An exoskeleton's hip drive has a driven link that turns on a fixed axle. This part closes the link's outer side. Datum: axle axis, X toward the motor, Z outward from the drive's mounting face.

- Link: seats at Z 45, M4 threads at (−72, ±19) and (−142, ±9).
- Outer bearing: 32 mm across, Z 54 to 63. Spacers on the axle set its place, which varies by some tenths; it must get no side thrust. Radial load up to 2,850 N.
- Two 5 mm roller pins at (−72, ±7.1) end at Z 49.5. Each puts up to 330 N on this part.
- A spring and its 27.7 mm wide slider work between X −79 and −136.5 and stand out to Z 53.
- An encoder reader sits at Z 64.5 on M2.5 screws at (−33, ±10.5).
- Covers screw to Z 50 with M3 at (−55, ±19) and (−107, ±20.5).
- Ten a year, light, used indoors.

The bearing sits 9 mm outside the link's seats, so the part is a 5 mm plate with a 38 mm hub rising to Z 64.5. I mill it from 7075 in two set-ups; at ten a year no blank or tool pays.

The bore is 32.04 mm, so the bearing slides to the place that the spacers give it. Retaining compound then sets round it. A lip at the outer end leaves 0.4 mm of float, so tolerances put no thrust on the bearing. The hub's wall is 3 mm, and at 2,850 N the seat sees 2850 / (32 × 9) = 10 MPa.

A window of 58 by 28 mm lets spring and slider stand through the plate and guides the slider. A second window lies nearer the axle. Between them a 15.5 mm web holds the roller pins. At 330 N, a 5 mm hole bears about 330 / (5 × 4.5) = 15 MPa.

The link's screws are countersunk, so the face stays flat for the covers. Two 6 mm posts bring the reader level with the hub.

The model, in build123d:

```python
"""Hip outer cheek. The knee's cheek shares this code: fork, bridge and brows are the knee's alone, and are not made here."""

import math
from functools import partial
from build123d import *

SIDES = {1: "left", -1: "right"}
BEARING_D = 32
BEARING_W = 9
LIP_D = 28
PULLEY_BEARING_W = 5
CHEEK_SEAT, CHEEK_FLOAT = 32.04, 0.4           # the outer cheek's bearing slides to its place, and retaining compound then sets round it
SPACER_W = 4
LONG_SPACER_W = 11.5
BEARING_WIDTHS = (BEARING_W, PULLEY_BEARING_W, PULLEY_BEARING_W, BEARING_W)
BEARING_Z = [8 + sum(BEARING_WIDTHS[:k]) + sum((SPACER_W, LONG_SPACER_W, LONG_SPACER_W)[:k]) for k in range(4)]
OUTER_CHEEK_Z = (45, 50)
HUB_TOP = 64.5
OUT_END = 147
OUT_HALF = 25
OUT_WALL = 10
NECK_R = 19
CHEEK_R = 30
FORK_R = 58
FORK_BLEND = 6.5
FORK_WINDOW = (20, 48)
BRIDGE_R, BRIDGE_T, BRIDGE_AT, BRIDGE_HALF = 62.5, 9, 56, 10       # a bridge joins the plates in front, so many degrees from the shank
BROW_R, BROW_W, BROW_H, BROW_END = 59.5, 4, 3, 112                 # above the bridge, a bead stiffens each plate's edge
ROLLER_AT = 72
ROLLER_Y = 7.1
PIN_D = 5
POST_Y = 19
RAIL_HOLES = [(-x, s * y) for x, y in ((ROLLER_AT, POST_Y), (OUT_END - OUT_WALL / 2, 9)) for s in (-1, 1)]
ROLLERS = [(-ROLLER_AT, s * ROLLER_Y) for s in (-1, 1)]
WINDOW = (78.5, 136.5)
WINDOW_W = 28
WINDOW_R = 3.2
READER_HOLES = [(-33, -10.5), (-33, 10.5)]
READER_POST_D = 6
DISC_COVER_HOLES = [(-55, -19), (-55, 19)]
SPRING_COVER_HOLES = [(-107, -20.5), (-107, 20.5)]
KNEE_CAP_HOLES = [(0, -51.5), (0, 51.5)]
TRAY_HOLES = [(-x, s * y) for x, y in ((62, 19), (128, 20.5)) for s in (-1, 1)]
SUNK = {3: (6.72, 1.86, 2), 4: (8.96, 2.48, 2.5), 5: (11.2, 3.1, 3)}
CLEAR = {2.5: 2.9, 3: 3.4, 4: 4.5, 5: 5.5}


def sin(degrees):
    return math.sin(math.radians(degrees))


def cos(degrees):
    return math.cos(math.radians(degrees))


CHEEK_COVER_HOLES = {"hip": DISC_COVER_HOLES + SPRING_COVER_HOLES, "knee": KNEE_CAP_HOLES + TRAY_HOLES}
READER_POSTS = {"hip": READER_HOLES, "knee": [(-x, y) for x, y in READER_HOLES]}
AXLE_SEAT = (BEARING_Z[0], BEARING_Z[3] + BEARING_W)
CUT = Mode.SUBTRACT
UP = (Align.CENTER, Align.CENTER, Align.MIN)


def slab(sketch, z0, z1, mode=Mode.ADD, plane=Plane.XY):
    """Extrudes a sketch between two heights over a plane."""
    return extrude(plane.offset(z0) * sketch, amount=z1 - z0, dir=plane.z_dir, mode=mode)


def rounds(diameter, z0, z1, at=((0, 0),), mode=Mode.ADD, plane=Plane.XY):
    """Round bosses, or holes, between two heights over a plane."""
    with Locations(*[plane.location * Pos(x, y, z0) for x, y in at]):
        Cylinder(diameter / 2, z1 - z0, align=UP, mode=mode)


def holes(diameter, z0, z1, at=((0, 0),), plane=Plane.XY):
    rounds(diameter, z0, z1, at, CUT, plane)


def sinks(diameter, hole, z, way, at=((0, 0),), plane=Plane.XY):
    """A 90 degree countersink or lead-in at height z, in a face that looks up (way 1) or down (-1)."""
    with Locations(*[plane.location * Pos(x, y, z) * Rot(90 + 90 * way, 0, 0) for x, y in at]):
        Cone(diameter / 2, hole / 2, (diameter - hole) / 2, align=UP, mode=CUT)


def outline(corners, radius=0):
    """A polygon with rounded corners; a corner's third figure is a radius of its own."""
    if sum(a[0] * b[1] - a[1] * b[0] for a, b in zip(corners, corners[1:] + corners[:1])) < 0:
        corners = corners[::-1]
    with BuildSketch() as sketch:
        Polygon(*[c[:2] for c in corners], align=None)
        for corner in corners:
            if r := corner[2] if len(corner) > 2 else radius:
                fillet(sketch.vertices().sort_by_distance((*corner[:2], 0))[0], r)
    return sketch.sketch


def oblong(x, y, radius=0):
    return outline([(x[0], y[0]), (x[1], y[0]), (x[1], y[1]), (x[0], y[1])], radius)


def hull(circles):
    """The outline of a belt laid counter-clockwise round circles (x, y, radius)."""
    pairs = list(zip(circles, circles[1:] + circles[:1]))
    normals = [math.degrees(math.atan2(b[1] - a[1], b[0] - a[0]) - math.acos((a[2] - b[2]) / math.dist(a[:2], b[:2]))) for a, b in pairs]
    on = lambda c, angle: (c[0] + c[2] * cos(angle), c[1] + c[2] * sin(angle))
    with BuildSketch() as sketch:
        with BuildLine():
            for (a, b), before, after in zip(pairs, normals[-1:] + normals, normals):
                ThreePointArc(on(a, before), on(a, before + (after - before) % 360 / 2), on(a, after))
                Line(on(a, after), on(b, after))
        make_face()
    return sketch.sketch


def corners_of(sketch):
    """The vertices at which a sketch's outline has a corner."""
    ways = lambda v: [edge.tangent_at(end) for edge in sketch.edges() for end in (0, 1) if (edge.position_at(end) - Vector(v)).length < 1e-4]
    return [v for v in sketch.vertices() if abs(Vector.dot(*ways(v)[:2])) < 0.999]


def spring_window():
    return oblong((-WINDOW[1], -WINDOW[0]), (-WINDOW_W / 2, WINDOW_W / 2), WINDOW_R)


def by_bridge(side, radius, turn=0):
    return -radius * cos(BRIDGE_AT + turn), side * radius * sin(BRIDGE_AT + turn)


def cheek_holes(kind, sides=SIDES):
    return RAIL_HOLES + [by_bridge(side, BRIDGE_R * cos(BRIDGE_HALF)) for side in sides if kind == "knee"]


def bridge_lug(side):
    """Where a plate of the fork swells out to the bridge."""
    foot, r = FORK_R - BRIDGE_T, BRIDGE_T / 2 + 1
    corners = [(foot, -BRIDGE_HALF), (BRIDGE_R, -BRIDGE_HALF), (BRIDGE_R, BRIDGE_HALF), (foot, 2 * BRIDGE_HALF)]
    return hull([(*by_bridge(side, *corner), r) for corner in corners[::-side]])


def brow_plan(side, grow=0):
    start = BRIDGE_AT + BRIDGE_HALF
    with BuildSketch() as sketch:
        with BuildLine(mode=Mode.PRIVATE) as path:
            CenterArc((0, 0), BROW_R, 180 - side * start, side * (start - BROW_END))
        SlotArc(path.wire(), BROW_W + 2 * grow)
    return sketch.sketch


def blended(*shapes):
    """The shapes as one, with its inside corners rounded."""
    with BuildSketch() as sketch:
        add(shapes)
    return Face(sketch.wire().offset_2d(FORK_BLEND).offset_2d(-FORK_BLEND))


def fork_plate(neck, sides):
    """The round plate with its lugs, blended into the neck."""
    with BuildSketch() as disc:
        Circle(FORK_R)
    return blended(disc.sketch, neck & oblong((-ROLLER_AT, 0), (-FORK_R, FORK_R)), *map(bridge_lug, sides), *[brow_plan(side, 0.3) for side in sides])


def cheek_plan(kind):
    with BuildSketch() as windows:
        Circle(FORK_WINDOW[1])
        Rectangle(2 * FORK_R, 2 * FORK_WINDOW[0], mode=CUT)
        fillet(corners_of(windows), FORK_BLEND)
    with BuildSketch() as sketch:
        add(hull([(0, 0, CHEEK_R), (2 - OUT_END, OUT_HALF - 1.5, 2), (2 - OUT_END, 1.5 - OUT_HALF, 2)]))
        if kind == "knee":
            add(fork_plate(sketch.sketch, SIDES))
            add(windows.sketch, mode=CUT)
        add([spring_window(), oblong((-63, -40 if kind == "hip" else -24), (-13, 13), 6.5)], mode=CUT)
    return sketch.sketch


def make_outer_cheek(kind):
    low, top = OUTER_CHEEK_Z
    with BuildPart() as cheek:
        slab(cheek_plan(kind), low, top)
        rounds(2 * NECK_R, top, HUB_TOP)
        if kind == "knee":
            for side in SIDES:
                slab(brow_plan(side), top, top + BROW_H)
        rounds(READER_POST_D, top, HUB_TOP, READER_POSTS[kind])
        holes(CHEEK_SEAT, low, AXLE_SEAT[1] + CHEEK_FLOAT)
        sinks(BEARING_D + 1, CHEEK_SEAT, low, -1)
        holes(LIP_D, low, HUB_TOP)
        holes(PIN_D, low, top, ROLLERS)
        holes(CLEAR[4], low, top, cheek_holes(kind))
        sinks(SUNK[4][0], CLEAR[4], top, 1, cheek_holes(kind))
        holes(3, low, top, CHEEK_COVER_HOLES[kind])
        holes(2.5, HUB_TOP - 7, HUB_TOP, READER_POSTS[kind])
        holes(2.05, HUB_TOP - 9, HUB_TOP, READER_POSTS[kind])
    return cheek.part


make_hip_outer_cheek = partial(make_outer_cheek, "hip")

result = make_hip_outer_cheek()
```
